Left end of a bench mixer whose tray rocks 25° each way; it carries the pivot and the drive. 2,000 a year. Datum: rocking axis and inner face; x to the front, y up, mm.

- Pivot pin: shank 10.02 × 22.5, undercut over its first 1.1, collar 12 against the inner face; 500 N acts 24 inboard.
- Cover: 1.5 plate, radius 56.6, flats at y 47.1 and −44.6, drawn towards the pin by an M5 screw.
- Body: M4 screws at (±22.2, −3.1); M3 from below at x ±7, 9 outboard.
- Motor bracket: M4 at (−8, −30.5) and (28, −30.5). Earth: M4 at (−36, −29).
- Feet: M4, at least 130 apart, on a base 48 below the axis.
- Tray: 114 wide, underside 29.5 above the axis, end 3 inboard. Its drips must fall 5 or more inboard of the inner face, onto a roof peaking 21 above the axis. A 100 N hand on its edge must be stopped just past the stroke.

The pin's load decides the middle of this part. A 20 mm boss holds the shank over 21.4 mm, which keeps the pressure in the bore near 26 MPa.

A356 in a gravity die suits 2,000 a year and gives walls of 5 mm and a floor of 4 mm in one piece, with 1.5° of draft. The outer face and underside carry at least 1 mm of stock and are milled. The boss and the cover's ledge are cut at one level, 23 mm out; the pin ends 0.5 mm below it, so the cover's screw can draw it home.

The lower corners stay solid, so the foot screws, 132 mm apart, get 12 mm deep holes.

A gabled rail, 3.5 mm thick, reaches 8 mm inward, under the tray's end. Its faces slope at 25° and lie 2 mm below the tray at the end of a stroke. It leads drips past the joint, and a pushed tray lands on its tip after about 3° more.

The part in build123d (millimetres):

```python
"""Drive housing."""

from math import acos, atan2, cos, degrees, hypot, radians, sin, tan
from build123d import *

FOOT_Y = 66
AXIS_H = 48  # rocking axis above the housings' undersides
END_T, END_R, END_TOP, END_BASE, END_CHAMFER = 25.5, 59.5, 50, 152, 0.5
END_DRAFT = 1.5
STOCK = 1  # cast on the outer face and the underside, and milled off
FLOOR, WALL, CAST_R = 4, 5, 2
BOSS_D, BOSS_DRAFT = 20, 3  # round the pivot pin
REBATE_RIM, REBATE_LOW, REBATE_DEEP, REBATE_R = 2.5, 45, 2.5, 3.5
SEAT = END_T - REBATE_DEEP
FOOT_HOLES = [(side * FOOT_Y, END_T / 2) for side in (-1, 1)]
FOOT_TAP, FOOT_DRILL = 9, 12
EARTH_AT = (-36, -29)  # each housing's earth screw
RAIL_L, RAIL_T, RAIL_OUT, RAIL_R, RAIL_GAP = 37, 3.5, 8, 1.2, 2  # drip rail and stop under each end of the tray
M4_CLEAR = 4.8
M4_CORE = 3.3
SHELL_T = 1
BODY_W = 98
EAVE = 43
ROOF = 28
TAB_OUT = 9
TAB_Y = 7
LUG_FROM = 17
LUG_W = 16
LUG_HOLE = 10
SWING = 25
TRAY_H = 29.5
MOTOR_AT = (-10, -22)
PIVOT_HOLE = 10
BRACKET_HOLES = [(MOTOR_AT[0] + side * 18, -30.5) for side in (-1, 1)]


def polar(length, angle, start=(0, 0)):
    return start[0] + length * cos(radians(angle)), start[1] + length * sin(radians(angle))


def on_roof(along, inward):
    """A point under the front half of the body's roof, up the roof from the eave and in from its outer face. Gives the distance to the rear of the rocking axis, and the height above the body's underside, which lies SHELL_T below this part's."""
    return polar(inward, ROOF - 90, polar(along, ROOF, (-BODY_W / 2, EAVE)))


LUG_Y, LUG_Z = on_roof(LUG_FROM + LUG_W / 2, LUG_HOLE)
BODY_HOLES = [(side * LUG_Y, LUG_Z - SHELL_T - AXIS_H) for side in (-1, 1)]
TAB_HOLES = [(side * TAB_Y, TAB_OUT) for side in (-1, 1)]


def folded(points, thickness, radius=None):
    """The section of a sheet, whose outside runs clockwise through the points; the inner radius is one thickness unless given."""
    with BuildSketch() as section:
        with BuildLine():
            FilletPolyline(*points, radius=thickness + (radius or thickness))
            offset(amount=thickness, side=Side.RIGHT)
        make_face()
    return section.sketch


def drilled(d, depth):
    """A blind hole down from z = 0, with the drill's point."""
    with BuildPart() as hole:
        with BuildSketch(Plane.XZ):
            Polygon((0, 0), (0, -depth - d / 2 / tan(radians(59))), (d / 2, -depth), (d / 2, 0), align=None)
        revolve(axis=Axis.Z)
    return hole.part


def window(inset):
    """The outline of the rebate, or one that lies further in: a circle with two flats."""
    with BuildSketch() as outline:
        Circle(END_R - REBATE_RIM - inset)
        with Locations((0, inset - REBATE_LOW)):
            Rectangle(END_BASE, REBATE_LOW + END_TOP - REBATE_RIM - 2 * inset, align=(Align.CENTER, Align.MIN), mode=Mode.INTERSECT)
        fillet(outline.vertices().filter_by(lambda v: abs(v.Y) > 1), REBATE_R)
    return outline.sketch


def end_outline(grow=0):
    """A circle with a flat top, whose tangents run down to the base."""
    touch = degrees(acos(END_R / hypot(END_BASE / 2, AXIS_H)) - atan2(AXIS_H, END_BASE / 2))
    radius, top, low = END_R + grow, END_TOP + grow, -AXIS_H - STOCK - 1
    x, y = polar(radius, touch)
    base, shoulder = x + (y - low) * tan(radians(touch)), (radius**2 - top**2) ** 0.5
    with BuildSketch() as outline:
        with BuildLine():
            Polyline((-x, y), (-base, low), (base, low), (x, y))
            RadiusArc((x, y), (shoulder, top), -radius)
            Line((shoulder, top), (-shoulder, top))
            RadiusArc((-shoulder, top), (-x, y), -radius)
        make_face()
    return outline.sketch


def rail():
    """Leads what drips off the tray's end past the roof's joint. A hand that leans on the tray sets it down on the rail's tip, 3 degrees past its stroke."""
    top = TRAY_H - RAIL_GAP
    ridge = (0, top / cos(radians(SWING)))
    x, y = polar(RAIL_L, -SWING, polar(top, 90 - SWING))
    with BuildSketch() as outline:
        add(folded([(-x, y), ridge, (x, y)], RAIL_T, top - RAIL_T))
        fillet(outline.vertices().filter_by(lambda v: abs(v.X) > RAIL_L), RAIL_R)
    return outline.sketch


def casting():
    """Both housings come from this casting."""
    with BuildPart() as blank:
        with BuildSketch(Plane.XY.offset(END_T + STOCK)):
            add(end_outline(STOCK * tan(radians(END_DRAFT))))
        extrude(amount=-END_T - STOCK, taper=END_DRAFT)
        fillet(blank.faces().sort_by(Axis.Z)[0].edges(), 1)
        with BuildSketch(Plane.XY.offset(END_T + STOCK)):
            add(window(WALL - REBATE_RIM))
        extrude(amount=FLOOR - END_T - STOCK, taper=END_DRAFT, mode=Mode.SUBTRACT)
        with BuildSketch(Plane.XY.offset(FLOOR)):
            Circle(BOSS_D / 2)
        extrude(amount=SEAT + STOCK - FLOOR, taper=BOSS_DRAFT)
        fillet(blank.faces().filter_by(Plane.XY).sort_by(Axis.Z)[1].edges(), CAST_R)
        extrude(rail(), amount=RAIL_OUT, dir=(0, 0, -1), taper=END_DRAFT)
        fillet(blank.faces().filter_by(Plane.XY).sort_by(Axis.Z)[1].inner_wires()[0].edges(), RAIL_R)
    return blank.part


def housing():
    underside = Plane((0, -AXIS_H, 0), x_dir=(1, 0, 0), z_dir=(0, -1, 0))
    with BuildPart() as body:
        add(casting())
        split(bisect_by=Plane.XY.offset(END_T), keep=Keep.BOTTOM)
        chamfer(body.faces().sort_by(Axis.Z)[-1].outer_wire().edges().filter_by(lambda e: e.center().Y > -AXIS_H), END_CHAMFER)
        split(bisect_by=underside, keep=Keep.BOTTOM)
        with BuildSketch(Plane.XY.offset(SEAT)):
            add(window(0))
        extrude(amount=REBATE_DEEP, mode=Mode.SUBTRACT)
        Hole(PIVOT_HOLE / 2)
        with Locations(*BODY_HOLES, EARTH_AT):
            Hole(M4_CLEAR / 2)
        with Locations(underside):
            with Locations(*TAB_HOLES):
                Hole(3 / 2, 2 * WALL)  # M3
            with Locations(*FOOT_HOLES):
                Hole(4 / 2, FOOT_TAP)  # M4
                add(drilled(M4_CORE, FOOT_DRILL), mode=Mode.SUBTRACT)
    return body.part


with BuildPart() as body:
    add(housing())
    with Locations(*[(-x, y) for x, y in BRACKET_HOLES]):
        Hole(M4_CLEAR / 2)

result = body.part
```
